In an optical module, bare dies stand in an opening of the circuit board, and this piece carries them from below and takes their heat away. Measure x from its front end, in mm.
- Board: 1.0 thick, resting on this piece. The opening is 8 wide, starts at x 1 and runs to x 17, with corners of radius 0.5.
- Dies: 0.75 thick, to lie flush with the board's far face. Dies and optics cover x 1.05 to 10.85 and 3.55 either side of the middle; an overhang of 0.1 is allowed.
- Fibres dip through the opening beyond x 12.
- A heat pad of 11 x 10 presses on the underside, which must lie 1.5 from the board's near face.
- Dies are glued and wire bonded; the amplifier alone gives 0.7 W.
- 200,000 a year.

Flush dies fix the height of the bench: 1.0 less 0.75 leaves 0.25 mm above the face that the board is glued to. So the piece is a plate 1.5 mm thick with one low step.

The plate is 11 x 10.4 mm. It laps the board by 1 mm in front and 1.2 mm at each side for the glue, covers the heat pad and ends before the fibres dip. The bench is 9.9 x 7.4 mm and stands 0.1 mm clear of the opening in front and 0.3 mm at the sides. Its corner radius is 0.3 mm. The opening's own 0.5 mm would leave the front outer corners of the dies overhanging by 0.15 mm, which is 0.05 mm too much. With 0.3 mm the overhang is 0.08 mm, and the bench still clears the opening's corners.

A plain outline with one step suits pressing and sintering. I use sintered bronze, grind the bench and the underside flat, and plate the piece with gold for die bonding. Bronze expands more than silicon, about 3 µm over a 4 mm chip in 50 K, so the alignment has to be tested over temperature.

The part in CadQuery (millimetres):

```python
"""Optical base. From its underside, with x from the plate's middle, 5.5 behind the front end; BASE_X and BAY_X are places in the module. The bench stands in the board's bay. With stock: as sintered, before both faces are ground."""

import cadquery as cq

HEIGHT = 8.5
NOSE_LOW = 0
HEAT = NOSE_LOW + 3.4  # the face that the cage's heat sink rides on
BACK = HEAT + HEIGHT
PLAY = 0.1
CARD_T = 1
CARD_HIGH = BACK - 2.25
CARD_LOW = CARD_HIGH - CARD_T
BENCH_R = 0.3  # with the opening's 0.5, the dies' front corners would overhang too far
BAY_X = 41
BAY_W = 8
DSP_H = 1.5
BASE_X, BASE, BASE_R = BAY_X - 1, (11, 10.4, DSP_H), 1
DIE_T = 0.75
BENCH, BENCH_W = CARD_HIGH - DIE_T, BAY_W - 0.6  # the base's raised top, which brings the dies flush with the board
stock = 0

length, width, thick = BASE
bench_length = BASE_X + length - BAY_X - PLAY

bench = (
    cq.Workplane("XY", origin=((length - bench_length) / 2, 0, thick))
    .box(bench_length, BENCH_W, BENCH - CARD_LOW + stock, centered=(True, True, False))
    .edges("|Z")
    .fillet(BENCH_R)
)

base = (
    cq.Workplane("XY", origin=(0, 0, -stock))
    .box(length, width, thick + stock, centered=(True, True, False))
    .edges("|Z")
    .fillet(BASE_R)
    .union(bench)
)

result = base
```
